In a rover's differential, a hardened bevel pinion idles on a fixed steel pin. This part is the bearing between them and also takes the pinion's thrust. Origin: the pinion's back face; distances run along the pin.

- Pinion: bore 20 mm, 27 mm long; its hub is 36 mm across at the back.
- Pin: 11.95 mm, stainless steel.
- Behind the pinion, a flat aluminium web stands 2 mm from the back face. The pinion must not move more than 0.2 mm toward it.
- Load: 2.3 kN square to the pin, 24 mm in front of the back face, and 600 N toward the web.
- Motion: slow swings of up to 25° each way, greased, inside a covered body that some dust enters.
- 4 a year.

Slow swings under load, with grease, suit a plain bush, and the 4 mm between pin and bore is too little for a ball bearing of that strength. Phosphor bronze runs well on a steel pin.

The bore is reamed to 12 mm and bears over about 27 mm, so 2.3 kN gives roughly 7 MPa on average. The load sits near the toothed end, where the pressure peaks at about 26 MPa. A 32 mm flange, 1.9 mm thick, takes the thrust on the web at under 1 MPa and leaves the pinion 0.1 mm of play. Without the flange, the steel gear would grind on aluminium.

The outside is 19.96 mm, which slips into the pinion with room for retaining compound. A press fit would squeeze the bore and spoil its running clearance. I turn outside and bore in one chucking, so the pinion runs true.

The model, in CadQuery:

```python
"""Pinion bush."""

import cadquery as cq

LEAD_IN = 0.5
SLIP = 0.04
PIVOT_BEARING = (20, 42, 12)
DIFF_BACK = 50
SHAFT_START = 24
SPIDER_D = 12
BUSH_FLANGE_D = 32
BUSH_FLANGE_T = 1.9

BUSH_R, BUSH_L = (PIVOT_BEARING[0] - SLIP) / 2, DIFF_BACK - SHAFT_START

bush = (
    cq.Workplane("XY")
    .circle(BUSH_FLANGE_D / 2)
    .extrude(BUSH_FLANGE_T)
    .faces("<Z")
    .workplane()
    .circle(BUSH_R)
    .extrude(BUSH_L)
    .faces(">Z")
    .workplane()
    .hole(SPIDER_D)
)
bush = bush.faces("<Z").edges().chamfer(LEAD_IN)
bush = bush.faces(">Z").edges(cq.selectors.RadiusNthSelector(0)).chamfer(LEAD_IN)

result = bush
```
